Behind the bumper of a firefighting robot, a winch pulls on two backing plates. This part carries the pull from one of them back to the hull.

- The hull's nose is a vertical steel face; take it as the datum. Heights are above ground.
- The backing plate's rear face is 102 mm ahead of it. The plate is 40 mm wide and reaches from height 444 to 568 mm.
- M12 bolt tips stand 1.5 mm out of that face on its vertical centre line. Keep clear of them.
- The rope pulls forward with 20 kN at height 398 mm, shared by two of these parts.
- Outdoors and wet. 48 a year.

The pull is 10 kN per strut, but it acts 108 mm below the middle of the backing plate, so bending matters more than tension. A flat plate on edge is deep in just that direction.

It is a plain rectangle, 102 mm long to fill the gap and 124 mm high to use the full backing plate, laser-cut from 6 mm S235. Tension is 10,000 / (6 × 124) = 13 MPa. Bending is 10,000 × 108 / (6 × 124² / 6) = 70 MPa. Together that makes 84 MPa at the lower edge, against a yield of 235 MPa, as long as the bolted backing plate keeps the strut from bending sideways.

At 6 mm thick it also fits beside the bolt tips and still lands on the 40 mm wide backing plate. Both ends are straight edges, to be welded along their full height.

The part in build123d (millimetres):

```python
"""Winch strut. It leads the winch's pull from the backing plate to the hull's nose.

x runs forward, with the hull's nose at x = 728, and z is the height above ground. y = 0 is the strut's own middle,
which stands 14 mm outboard of the backing plate's centre line, clear of the bolt tips.
"""

import math
from build123d import *

SHEET = 3
WALL = 6
HULL_FRONT = 728
BUMPER_LINE = [(HULL_FRONT, 582), (845, 582), (845, 438), (761, 370)]
BUMPER_X = BUMPER_LINE[1][0]
BACKING_T = 12
BACKING, BACKING_ZS = BUMPER_X - SHEET - BACKING_T, (444, 568)


def neighbours(points):
    return zip(points[-1:] + points[:-1], points, points[1:] + points[:1])


def outline(corners, plane=Plane.XY, radius=0):
    """A flat face through the corners (u, v) or (u, v, radius)."""
    corners, edges, ends = list(corners), [], []
    if facing([Vector(corner[:2]) for corner in corners]).Z < 0:
        corners.reverse()
    for before, here, after in neighbours(corners):
        p, r = Vector(here[:2]), here[2] if len(here) > 2 else radius
        a, b = (Vector(before[:2]) - p).normalized(), (Vector(after[:2]) - p).normalized()
        half = math.radians(a.get_angle(b)) / 2
        ends.append((p + a * r / math.tan(half), p + b * r / math.tan(half)))
        if r:
            edges.append(Edge.make_three_point_arc(ends[-1][0], p + (a + b).normalized() * (r / math.sin(half) - r), ends[-1][1]))
    edges += [Edge.make_line(a[1], b[0]) for _, a, b in neighbours(ends) if (a[1] - b[0]).length > 1e-6]
    return plane * Face(Wire.combine(edges)[0])


def rectangle(u0, v0, u1, v1, plane=Plane.XY, radius=0):
    return outline([(u0, v0), (u1, v0), (u1, v1), (u0, v1)], plane, radius)


def facing(points):
    return sum((a.cross(b) for _, a, b in neighbours(points)), Vector()).normalized()


with BuildPart() as strut:
    extrude(rectangle(HULL_FRONT, BACKING_ZS[0], BACKING, BACKING_ZS[1], Plane.XZ), WALL / 2, both=True)

result = strut.part
```
